A stabilizer's carrying handle is screwed to the top of its cover, which is only 0.8 sheet steel. Under the cover we want a part that spreads the handle's pull along it.

Datum: the underside of the cover's top, at its centre. Two M4 handle screws come through on the long centreline, 134 apart, each with a locknut 7 across flats and 5 high. The proof load is 355 N upward, half on each screw. Assume the worst: only the part's ends are supported.

Along the cover there are 256 between the flanges of the case. Wires pass 18 below the datum.

Handle screws and steel caps can be touched, and the unit is Class I. The part must therefore connect them to a bare patch on the cover's underside, and stay conductive for years indoors. 10,000 a year.

The screws pull at two points of a thin sheet, which would dent there. A stiff beam under it carries the pull out toward the cover's ends.

I make it 254 long, 1 short of the case flanges at each end. Each screw is then 60 from an end, and the moment is 178 x 60 = 10,700 N·mm. A flat strip of 26 x 1.2 has a section modulus of only 6 mm³ and would bend at once. With both edges turned down to a depth of 14 it has about 113 mm³, so the stress is 10,700 / 113 = 95 MPa. The ribs stay 4 above the wires.

Between the ribs there are 23.6, enough for a socket on the 7 mm locknuts, which lie inside the channel's depth.

Galvanised sheet needs no paint. Its bare zinc touches cover and nuts, and so earths screws and caps. Stamping pierces, notches and folds the piece in one tool.

CAD program (build123d, mm):

```python
"""Handle stiffener."""

from build123d import *

FLANGE_R = 2
CLEAR = {3: 3.4, 4: 4.5, 5: 5.5, 8: 9}
HANDLE_PITCH = 134
STIFFENER_W, STIFFENER_L, STIFFENER_H, STIFFENER_T = 26, 254, 14, 1.2
DOWN = (Align.CENTER, Align.CENTER, Align.MAX)
SIDES = (-1, 1)


def fold_section(corner, out, up, height, t):
    """A square fold and its flange, about the middle of the outside corner; the inside radius is t."""
    outer = 2 * t
    with BuildSketch(Plane(corner, x_dir=out, z_dir=Vector(out).cross(Vector(up)))) as section:
        with BuildLine():
            RadiusArc((-outer, 0), (0, outer), -outer)
            Polyline((0, outer), (0, height), (-t, height), (-t, outer))
            RadiusArc((-t, outer), (-outer, t), t)
            Line((-outer, t), (-outer, 0))
        make_face()
    return section.sketch


def flange(corner, out, up, height, length, t):
    """A folded flange whose free corners are rounded."""
    with BuildPart() as folded:
        extrude(fold_section(corner, out, up, height, t), length / 2, both=True)
        fillet(folded.edges().filter_by(Axis(corner, out)).group_by(Axis(corner, up))[-1], FLANGE_R)
    return folded.part


t = STIFFENER_T
with BuildPart() as stiffener:
    Box(STIFFENER_W - 4 * t, STIFFENER_L, t, align=DOWN)
    for side in SIDES:
        add(flange((side * STIFFENER_W / 2, 0, 0), (side, 0, 0), (0, 0, -1), STIFFENER_H, STIFFENER_L, t))
    with GridLocations(0, HANDLE_PITCH, 1, 2):
        Hole(CLEAR[4] / 2)

result = stiffener.part
```
